A small hollow spindle turns inside a barrel and needs vacuum at its upper end. Design the piece that closes the barrel and brings the vacuum in from a hose.

Heights are from the barrel's rim, on the spindle's axis. The barrel's bore is 7.02 mm, free down to -1.4 mm at its wall. The spindle is 3 mm across and ends at +4.8 mm. An encoder disc, 4.8 mm across, turns on it up to -0.4 mm. Its fixed reader, 5.2 mm across and 1.2 mm high, must be held at 0 to +1.2 mm, and its flat lead leaves to one side. Posts stand 4 mm from the axis on two sides. The silicone hose has a 1.2 mm bore.

The motor gives only 0.2 mN m. The supply draws 4 l/min, and a small leak is acceptable. We need 16,000 a year.

A rubbing seal is out: a drag of only 0.13 N at the spindle's 1.5 mm radius would use the motor's whole 0.2 mN m. The cap seals by a narrow gap instead. Its 3.05 mm bore surrounds the spindle for 3.6 mm and leaves 0.025 mm a side. The leak is estimated at 0.5 l/min of the 4, still to be tested.

Such a gap needs good centring. The cap is turned from 6061, and its 7.01 mm h7 spigot and the gap bore are cut in one holding.

Below the gap, a 5.3 mm room reaches +1.2 mm; its roof takes the reader. A milled slot, 3.4 mm wide, lets the lead out. The brim is 7.8 mm across, which clears the posts by 0.1 mm. On top is a barb 3.5 mm long and 1.9 mm across, with a 0.9 mm bore, to stretch and grip the hose.

The part in build123d (millimetres):

```python
"""Segment cap. z runs up the spindle's axis, and the barrel's rim is at z = 27.2."""

import math
from build123d import *

Z = Vector(0, 0, 1)
CUT = Mode.SUBTRACT


def outline(corners):
    """A sketch through (x, y) or (x, y, corner radius)."""
    area = sum(a[0] * b[1] - b[0] * a[1] for a, b in zip(corners, [*corners[1:], corners[0]]))
    with BuildSketch() as sketch:
        Polygon(*[c[:2] for c in (corners if area > 0 else corners[::-1])], align=None)
        for x, y, radius in (c for c in corners if len(c) == 3):
            fillet(sketch.vertices().sort_by_distance((x, y, 0))[0], radius)
    return sketch.sketch


def chamfered(profile):
    """The points of a turned profile, in which (r, z, c) is a corner broken by c."""
    points = []
    for before, here, after in zip([profile[-1], *profile], profile, [*profile[1:], profile[0]]):
        if len(here) == 2:
            points.append(here)
            continue
        for other in (before, after):
            share = here[2] / math.dist(here[:2], other[:2])
            points.append((here[0] + (other[0] - here[0]) * share, here[1] + (other[1] - here[1]) * share))
    return points


def section(profile):
    """Half the section of a round piece about z."""
    return Plane.XZ * outline(chamfered(profile))


def rectangle(x0, x1, y0, y1, *radius):
    return [(x0, y0, *radius), (x1, y0, *radius), (x1, y1, *radius), (x0, y1, *radius)]


def raise_from(sketch, z0, z1, mode=Mode.ADD):
    """Extrudes a sketch in x and y from z0 to z1."""
    extrude(Pos(0, 0, z0) * sketch, z1 - z0, dir=Z, mode=mode)


SPINDLE_BEARING, SPINDLE_D = (3, 7, 3), 3  # 683
BODY_TOP = 27.2
BARREL_BORE = 7.02
LIP_TOP = 10.5
STATOR_L, LEAD_ROOM = 8.5, 0.8  # the segment motor's stator, and the room for its leads above it
DRIVE_S = LIP_TOP + SPINDLE_BEARING[2]
UPPER_S = DRIVE_S + STATOR_L + LEAD_ROOM
CAP_S = UPPER_S + SPINDLE_BEARING[2]
SPINDLE_TOP = 32
BARB_D = 1.9
BARB_STEM = 1.6
BARB_BORE = 0.9
BARB_L = 3.5
CAP_R, CAP_IN, CAP_NECK_R, GAP_SEAL, CAP_TOP = 3.9, 2.65, 2.5, SPINDLE_D + 0.05, 37
CAP_LOW, CAP_ROOM, CAP_BRIM, SEAL_TOP, CAP_NECK = CAP_S + 0.1, CAP_S + 2.6, CAP_S + 3.5, SPINDLE_TOP + 0.6, CAP_TOP - BARB_L
CAP_SPIGOT_R = BARREL_BORE / 2 - 0.005
CAP = [(CAP_IN, CAP_LOW), (CAP_SPIGOT_R, CAP_LOW, 0.15), (CAP_SPIGOT_R, BODY_TOP), (CAP_R, BODY_TOP), (CAP_R, CAP_BRIM, 0.3), (CAP_NECK_R, CAP_BRIM), (CAP_NECK_R, CAP_NECK, 0.3),
       (BARB_STEM / 2, CAP_NECK), (BARB_STEM / 2, CAP_TOP - 1.5), (BARB_D / 2, CAP_TOP - 1.5), (BARB_STEM / 2 - 0.05, CAP_TOP), (BARB_BORE / 2, CAP_TOP), (BARB_BORE / 2, SEAL_TOP),
       (GAP_SEAL / 2, SEAL_TOP), (GAP_SEAL / 2, CAP_ROOM), (CAP_IN, CAP_ROOM)]
CAP_SLOT, CAP_SLOT_TOP = rectangle(1.5, CAP_R + 1, -1.7, 1.7), BODY_TOP + 0.8  # lets out the encoder's tail of the flex lead

with BuildPart() as cap:
    revolve(section(CAP), Axis.Z)
    raise_from(outline(CAP_SLOT), CAP_LOW, CAP_SLOT_TOP, CUT)

result = cap.part
```
